- Holds a sheet-metal belt shield at a set distance from a steel wall.
- Gap from the wall's face to the shield's inner face: 19.5 mm.
- An M8 bolt passes through a 9 mm hole in the shield, then through this part, into a thread in the wall. Its head is 13 mm across flats.
- Clamping force: up to 8 kN.
- The part is slipped in by hand during assembly, and sees belt dust and damp.
- Needed: two per machine, 1,000 a year.

This is a spacer in pure compression, so I saw it from 12 × 1.5 mm S235 tube, 19.5 mm long, and zinc plate it. Stock tube already has the right 9 mm bore for an M8 bolt, and nothing needs machining.

The wall is what has to be checked. Its ring has an area of π/4 × (12² − 9²) = 49 mm², so 8 kN presses it with about 160 MPa, below the steel's 235 MPa. A 1 mm wall on the same bore would have 31 mm² and reach about 255 MPa, and would crush. The bolt must not be tightened to its own full strength, because that would overload this wall too.

At 12 mm the outside stays within the bolt head's 13 mm, so the head presses the shield directly onto the tube.

CAD program (FreeCAD, mm):

```python
"""Long sleeve."""

import FreeCAD as App
import Part
from FreeCAD import Vector

MAIN_SHIELD_OFF = 19.5
CRUSH_TUBES = {8: (12, 1.5, 12.2), 10: (14, 1.5, 14.288)}  # by bolt: tube, its wall, and the drill for it; the last is 9/16 inch

bolt = 8
length = MAIN_SHIELD_OFF

d, wall, _ = CRUSH_TUBES[bolt]
sleeve = Part.makeCylinder(d / 2, length)
sleeve = sleeve.cut(Part.makeCylinder(d / 2 - wall, length))

result = sleeve
Part.show(result)
```
